The lever slot of a gripper is open at its ends for assembly, and something must then shut each end against dust, 1,000 times a year. The slot is 13 mm wide in a round, hard-anodised aluminium housing of 40 mm radius; with x from the housing's axis and z from the slot's floor, a lever's hub turns as far out as x 25.8 and a jaw slides overhead at z 15.5. The fitter reaches it only from the side, with an M4 screw through a 4.5 mm hole across the slot at x 31, z 8, which enters 7.5 mm past the slot's wall.

Nothing loads this piece except its own screw, so a plain block will do, milled from 7075-T6 and hard anodised like the housing round it.

It is 12.8 mm wide, to slide into the 13 mm slot, and the screw draws it against one wall. The M4 thread runs right through; 7.5 mm of engagement is nearly two diameters, enough in aluminium.

The screw has 0.25 mm of play each way in its hole, and the block must touch neither lever nor jaw wherever it is clamped. Its inner face therefore stands at x 27.3, which leaves 0.5 mm between the hub and a 1 mm felt pad on that face, and its top at z 14.3, 1.2 mm under the jaw. The outer face at x 39.4 stays within the round of the housing. Chamfers of 0.5 mm along both sides help it in.

The block alone would not shut the slot against dust. It stops chips and coarse dirt, but would leave the 1.2 mm under the jaw and 0.2 mm beside the far wall open, and a taller block would soon touch the jaw if clamped askew. The pad of wool felt closes both gaps. It is 13.5 mm wide and 16 mm high, and is glued on flush with the block's underside and with the face that the screw draws to the wall. It thus stands out 1.7 mm at the top and 0.7 mm at the far side, 0.5 mm more than each gap, and bends as the jaw slides over it.

Felt wears, and the finest dust can work its way through. Where fine dust flies, the gripper must therefore wear a dust boot, for whose bead the housing has a groove 2.5 mm wide. The housing's two switch slots, 4.2 mm across, pass behind that bead and open inside the boot, so their upper ends must be stopped with silicone once the switches are set.

CAD program (CadQuery, mm):

```python
"""Slot cap. Shuts one end of the lever slot. Its screw runs along Z, into the face at z = 0.

The origin lies on the screw's axis. X points out of the housing and Y up from the slot's floor, which is at y = -8.
LEDGE_Z (that floor) and CAP_SCREW_Z are heights above the gripper's mounting face.
"""

import cadquery as cq

M4 = (4, 0.7, 3.3)
MOUTH = 0.3  # chamfer at both mouths of the thread
LEAD_IN = 0.5
LEDGE_Z = 35.5
CAP_X, CAP_W = 39.4, 12.8
CAP_SCREW_X = 31
CAP_SCREW_Z = 43.5
FELT_T = 1  # pad of 13.5 x 16 glued to the inner face, flush with the underside and with the face at z = 0
CAP_L, CAP_H = 13.1 - FELT_T, 14.3  # clear of lever and jaw wherever the cap is clamped within its screw's play


cap = (
    cq.Workplane("XY", origin=(CAP_X - CAP_SCREW_X - CAP_L, LEDGE_Z - CAP_SCREW_Z, 0))
    .box(CAP_L, CAP_H, CAP_W, centered=False)
    .edges("#Z")
    .chamfer(LEAD_IN)
    .faces(">Z")
    .workplane(origin=(0, 0, 0))
    .hole(M4[0])
    .edges("%CIRCLE")
    .chamfer(MOUTH)
)

result = cap
```
